- Front member of a robot servo motor: it carries the motor on a gearbox, holds the front bearing and closes the oil space. 4,000 a year.
- Datum: mounting face, rearward positive; angles seen from the rear.
- Gearbox: 44 H7 bore; four M6 screws on a 58 mm square, heads behind; O-ring seat 45 to 54.5 mm across, 1.5 deep. Nothing wider than the bore may stand ahead of the face.
- Lip seal, 38 × 7 mm, its back at 2.5.
- Bearing 6004, 42 × 12 mm, from 9 to 21; only its outer ring (inside 35) may be touched. A 57 mm retaining plate clamps it from behind, with M3 screws on a 49 mm circle, on the diagonals.
- Motor housing: starts at 18, 70 mm square outside with 43 mm flats between its corner reliefs, bore 58 H7; M4 screws at radius 35, 15° each side of the diagonals; 2.5 mm dowel at radius 34, 70°, standing out 4.
- Bearing load: 2.3 kN across, 615 N along, either way.

The part must centre gearbox, seal, bearing and housing on one axis and keep oil in. I cast it in A356 by gravity, because pressure casting traps gas that turning could open into leaks. The casting has at least 1.5° of draft and 1 mm of stock on the faces to be turned.

The boss is turned to 44 h7 and stands 5 mm proud. Bored to 38 for the seal, it keeps a 3 mm wall, 2.5 at the relief groove. The bearing seat ends on a shoulder with a 36 mm bore, which touches only the outer ring. The hub's rear face stops at 20.8, so the bearing stands 0.2 proud and the retainer grips the ring before it meets the flange.

The plate is 11 mm thick under the M6 heads. Behind it the neck narrows to a cross, which leaves the corners free for them. The M4 heads sink into counterbores 4.5 deep, below the mounting face. A 58 h6 spigot centres the housing.

The part in build123d (millimetres):

```python
"""Flange."""

import math
from build123d import *

SIDE = 70
RIB_W = 43  # each of the four flats, between the corner reliefs
RIB_R = 3
RELIEF_R = 6
LEAD_IN = 0.5
SPIGOT_PLAY = 0.01
CLAMP_GAP = 0.2  # by which a clamped ring stands proud of its seat; a bearing may be 0.12 narrow
M4_CLEAR = 4.5
M6_CLEAR = 6.6
M3_CORE = 2.5
DIAGONALS = (45, 135, 225, 315)
PLATE_T = 11
FLANGE_T = 18
CORNER_CLIP = 2.3
FLANGE_DRAFT = 1.5
FLANGE_STOCK, FLANGE_CORE_D, FLANGE_FILLET = 1, 34.5, 1.5
MOUNT_PITCH = 58
MOUNT_SINK_D = 8.5
BOSS_H = 5
PILOT_D, PILOT_PLAY, BOSS_CHAMFER = 44, 0.01, 1  # h7: it centres the motor in the gearbox's bore of 44 H7
BOSS_GROOVE_D, BOSS_GROOVE_W = 43, 1.5
O_RING_SEAT_BORE, O_RING_SEAT_D, O_RING_SEAT_DEPTH = 45, 54.5, 1.5
SCREW_PCD = 70
SHORT_SCREW_ANGLES = [a - 15 for a in DIAGONALS]
TIE_SCREW_ANGLES = [a + 15 for a in DIAGONALS]
COUNTERBORE_D, COUNTERBORE_DEPTH = 8, 4.5
SPIGOT_H = 3
DOWEL_CLEAR = 2.6
DOWEL_DEPTH = 4.5
DOWEL_R, DOWEL_ANGLE = 34, 70
SEAL_OD = 38
SEAL_Z = 2.5  # its back
FRONT_OD = 42
FRONT_W = 12
FRONT_BEARING_Z = FLANGE_T + SPIGOT_H - FRONT_W
RETAINER_Z = FRONT_BEARING_Z + FRONT_W
RETAINER_BORE = 36
RETAINER_PCD = 49
RETAINER_THREAD = 7
HOUSING_BORE = 58


def tan(degrees):
    return math.tan(math.radians(degrees))


def polar(r, degrees):
    return r * math.cos(math.radians(degrees)), r * math.sin(math.radians(degrees))


def on_circle(r, angles, z=0):
    return [(*polar(r, a), z) for a in angles]


def half_section(*points):
    """Half the section of a round piece, from (diameter, z) corners."""
    with BuildSketch(Plane.XZ) as section:
        Polygon(*[(d / 2, z) for d, z in points], align=None)
    return section.sketch


def ring_section(bore, d, length, inner=0, outer=0, z=0):
    """Half the section of a ring, with chamfers on its inner and outer edges."""
    corners = [(bore + 2 * inner, 0), (d - 2 * outer, 0), (d, outer), (d, length - outer), (d - 2 * outer, length), (bore + 2 * inner, length), (bore, length - inner), (bore, inner)]
    return half_section(*dict.fromkeys((across, z + along) for across, along in corners))


def disc(d, z, x=0, y=0):
    with BuildSketch(Plane.XY.offset(z)) as outline:
        with Locations((x, y)):
            Circle(d / 2)
    return outline.sketch


def cross_section(side, rib, z=0):
    """The body's outline: a square with its corners relieved for the mounting screws."""
    with BuildSketch(Plane.XY.offset(z)) as cross:
        Rectangle(side, rib)
        Rectangle(rib, side)
        fillet(cross.vertices().sort_by_distance((0, 0, 0))[:4], RELIEF_R)
        fillet(cross.vertices().sort_by_distance((0, 0, 0))[-8:], RIB_R)
    return cross.sketch


def inside_corners(part, *levels):
    """The edges at these heights where a wall stands on a floor."""
    return [edge for z in levels for edge in part.edges().filter_by(Plane.XY).filter_by_position(Axis.Z, z - 0.01, z + 0.01) if edge.is_interior]


def tapped_hole(d, core, thread, z=0, way=1):
    """Half the section of a blind tapped hole that starts at z; the drill goes two pitches deeper."""
    depth = thread + 2 * (d - core)
    return half_section(*[(across, z + way * along) for across, along in [(0, 0), (d, 0), (d, thread), (core, thread), (core, depth), (0, depth + core / 2 / tan(70))]])


def blind_tap(d, core, thread, way=1):
    with BuildPart() as hole:
        revolve(tapped_hole(d, core, thread, 0, way), Axis.Z)
    return hole.part


def flange_casting():
    with BuildPart() as casting:
        with BuildSketch(Plane.XY.offset(-FLANGE_STOCK)) as plate:
            Rectangle(SIDE, SIDE)
            chamfer(plate.vertices(), CORNER_CLIP)
        extrude(amount=PLATE_T + FLANGE_STOCK, taper=FLANGE_DRAFT)
        neck_side = SIDE - 2 * (PLATE_T + FLANGE_STOCK) * tan(FLANGE_DRAFT)
        extrude(cross_section(neck_side, RIB_W, PLATE_T), FLANGE_T - PLATE_T + FLANGE_STOCK, taper=FLANGE_DRAFT)
        extrude(disc(HOUSING_BORE + 2.5 * FLANGE_STOCK, FLANGE_T + FLANGE_STOCK), SPIGOT_H, taper=3)
        extrude(disc(O_RING_SEAT_BORE + 2.5 * FLANGE_STOCK, -FLANGE_STOCK), -BOSS_H, taper=3)
        fillet(inside_corners(casting, -FLANGE_STOCK, FLANGE_T + FLANGE_STOCK), FLANGE_FILLET)
        extrude(disc(FLANGE_CORE_D, -BOSS_H - FLANGE_STOCK), BOSS_H + RETAINER_Z + 2 * FLANGE_STOCK, taper=2, mode=Mode.SUBTRACT)
    return casting.part


BOSS_OUTLINE = [(PILOT_D - 2 * BOSS_CHAMFER, -BOSS_H), (PILOT_D - PILOT_PLAY, BOSS_CHAMFER - BOSS_H), (PILOT_D - PILOT_PLAY, 0)]
SEAL_BORE = [(SEAL_OD + 2 * LEAD_IN, -BOSS_H), (SEAL_OD, LEAD_IN - BOSS_H), (SEAL_OD, SEAL_Z), (RETAINER_BORE, SEAL_Z)]
HUB_FACE_Z = RETAINER_Z - CLAMP_GAP
FLANGE_SPIGOT = [(HOUSING_BORE - SPIGOT_PLAY - 2 * LEAD_IN, HUB_FACE_Z), (HOUSING_BORE - SPIGOT_PLAY, HUB_FACE_Z - LEAD_IN), (HOUSING_BORE - SPIGOT_PLAY, FLANGE_T)]
FRONT_SEAT = [(FRONT_OD + 2 * LEAD_IN, HUB_FACE_Z), (FRONT_OD, HUB_FACE_Z - LEAD_IN), (FRONT_OD, FRONT_BEARING_Z), (RETAINER_BORE, FRONT_BEARING_Z)]
MOUNT_HOLES = [(x * MOUNT_PITCH / 2, y * MOUNT_PITCH / 2) for x, y in ((1, 1), (-1, 1), (-1, -1), (1, -1))]

clear, front, back = 2 * SIDE, -2 * BOSS_H, 2 * FLANGE_T
with BuildPart() as flange:
    add(flange_casting())
    revolve(half_section((0, front), (clear, front), (clear, 0), *BOSS_OUTLINE[::-1], *SEAL_BORE, *FRONT_SEAT[::-1], *FLANGE_SPIGOT, (clear, FLANGE_T), (clear, back), (0, back)), Axis.Z, mode=Mode.SUBTRACT)
    revolve(ring_section(BOSS_GROOVE_D, PILOT_D, BOSS_GROOVE_W, z=-BOSS_GROOVE_W), Axis.Z, mode=Mode.SUBTRACT)
    revolve(ring_section(O_RING_SEAT_BORE, O_RING_SEAT_D, O_RING_SEAT_DEPTH), Axis.Z, mode=Mode.SUBTRACT)
    with Locations(Plane.XY.rotated((180, 0, 0))):
        with Locations(*MOUNT_HOLES):
            CounterSinkHole(M6_CLEAR / 2, MOUNT_SINK_D / 2, FLANGE_T, counter_sink_angle=90)
        with Locations(*on_circle(SCREW_PCD / 2, SHORT_SCREW_ANGLES + TIE_SCREW_ANGLES)):
            CounterBoreHole(M4_CLEAR / 2, COUNTERBORE_D / 2, COUNTERBORE_DEPTH, FLANGE_T)
    with Locations(*on_circle(RETAINER_PCD / 2, DIAGONALS, HUB_FACE_Z)):
        add(blind_tap(3, M3_CORE, RETAINER_THREAD, -1), mode=Mode.SUBTRACT)
    with Locations((*polar(DOWEL_R, DOWEL_ANGLE), FLANGE_T)):
        Hole(DOWEL_CLEAR / 2, DOWEL_DEPTH)

result = flange.part
```
